A stilt's foot platform hangs from two threaded 8 mm rods, and this part carries the platform between them. It passes through two platform walls, 35 mm apart inside and 41 mm outside, which are bored to suit it; a 14 mm wide collar against each wall keeps it central. The rods cross its axis 75 mm to each side of its middle and lean outward by 11.5° on the way down. Each has a 13 mm hexagon nut above and below. In a hard landing each rod pulls up with 1,640 N, and it can also push. The underside of the foot's deck is 17 mm above the axis. We need 4,000 a year, for outdoor use.

The bar is a cantilever on each side: 1,640 N acts 54.5 mm outside the platform's wall. In 18 mm round bar that gives 1,640 × 54.5 / 573 = 156 MPa; a 14 mm bar would see 332 MPa. Stiffness counts too, because a bar that flexes bends the rods' threads.

Bright C45 bar needs no turning: it is sawn to 168 mm and keeps its drawn surface in the bores and collars. Each end has two flats, 12 mm apart, cut square to the leaning rod so that both nuts seat fully. The flats start about 66 mm from the middle, well outside the collars, where little bending is left. The 8.4 mm holes follow the same 11.5° lean, so an angle plate holds each end for milling and drilling. Zinc plating protects it.

The model, in FreeCAD:

```python
"""Cross bar. Along y, with its middle at the origin; z rises in the plane of the two rods, the stays, which leans 25.5 degrees from plumb toward the heel. Stiff enough to spare the stays' threads from bending. Each stay passes through it between two nuts, so that it pushes as well as pulls."""

import FreeCAD as App
import Part
from FreeCAD import Vector
from math import atan2, degrees, dist

cross_bar = (-124, 448)
stay_bolt = (0, 708)  # the bolt that the rods hang from; this point and the bar's are (x, z) in the stilt's side view
inner_w = 35  # between the platform's walls; also the width of the post between the rods' upper ends
m8_hole = 8.4
bar_d = 18
bar_l, stay_y, bar_flats, seat_in, seat_out = 168, 75, 12, 9, 13
stay_d = 8
stay_neck = 26
stay_reach = dist(stay_bolt, cross_bar)
stay_out = stay_y - inner_w / 2 - stay_d / 2
stay_splay = degrees(atan2(stay_out, stay_reach - stay_neck))

origin = Vector(0, 0, 0)
z_axis = Vector(0, 0, 1)

seat = Part.makeBox(
    2 * bar_d, seat_in + seat_out, bar_d, Vector(-bar_d, -seat_in, bar_flats / 2)
)
stay_hole = Part.makeCylinder(m8_hole / 2, 2 * bar_d, Vector(0, 0, -bar_d))
stay_cut = (
    stay_hole.multiFuse([seat, seat.mirror(origin, z_axis)])
    .rotated(origin, Vector(1, 0, 0), stay_splay)
    .translated(Vector(0, stay_y, 0))
)

bar = Part.makeCylinder(bar_d / 2, bar_l, Vector(0, -bar_l / 2, 0), Vector(0, 1, 0))
result = bar.cut(stay_cut).cut(stay_cut.rotated(origin, z_axis, 180)).removeSplitter()
Part.show(result)
```
